A pressed-in bearing collar at the front of an air cylinder needs a safeguard, because a return spring pushes it outward with up to 23 N. The body has a 19.3 mm recess with a groove 19.9 across, from 2.4 to 3.7 mm behind the front face; the collar's 19 mm flange begins at 3.8, and its nose, up to 15.4 across, fills the middle. The part goes in from the front after the collar, must come out for service, and is needed 5,000 times a year.

Between nose and recess there is just under 2 mm all round, too little for the lugs of a catalogue circlip. I use a plain open ring, stamped from 1.2 mm annealed spring steel strip, then hardened and tempered.

Seated, it is 19.9 outside and 16.7 inside. It reaches 0.3 mm into the groove and covers 1.15 mm of the flange on each side, while the nose passes with 0.65 to spare. It is blanked 0.2 larger, so it presses outward into the groove.

To pass the 19.3 recess, the seated ring must close by π × 0.6 = 1.9 mm round its edge. A gap of 40°, about 5.7 mm across at the inside, allows that and leaves room for a tool. Both ends slant the same way, and their corners are rounded to 0.2 because a punch has no sharp corner.

The model, in CadQuery:

```python
"""Snap ring. As it sits in its groove: z = 0 is the groove's front wall, 2.4 behind the body's front face, and z runs to the rear."""

import math

import cadquery as cq

RING_T = 1.2
SNAP_RING_ID = 16.7
SNAP_GROOVE_D = 19.9  # as deep as the ring can be closed for without a set
SNAP_GAP, SNAP_SLANT = 40, 40  # degrees
SNAP_TIP_R = 0.2  # a punch has no sharp corner


def from_bottom(length, turn):
    """Vector of the given length, turned counterclockwise from -y."""
    angle = math.radians(turn)
    return cq.Vector(length * math.sin(angle), -length * math.cos(angle))


# Plain ring for a bore; its gap lies toward -y, and both ends slant the same way.
turns = (SNAP_GAP / 2, -SNAP_GAP / 2)
tips = [from_bottom(SNAP_RING_ID / 2, turn) for turn in turns]
cuts = [from_bottom(SNAP_GROOVE_D - SNAP_RING_ID, turn - SNAP_SLANT) for turn in turns]

gap = (
    cq.Workplane("XY")
    .polyline([cq.Vector(0, 0), tips[1], tips[1] + cuts[1], tips[0] + cuts[0], tips[0]])
    .close()
    .extrude(RING_T)
)

ring = (
    cq.Workplane("XY")
    .circle(SNAP_GROOVE_D / 2)
    .circle(SNAP_RING_ID / 2)
    .extrude(RING_T)
    .cut(gap)
    .edges("|Z")
    .filter(lambda e: e.Center().y < -SNAP_RING_ID / 4)
    .fillet(SNAP_TIP_R)
)

result = ring
```
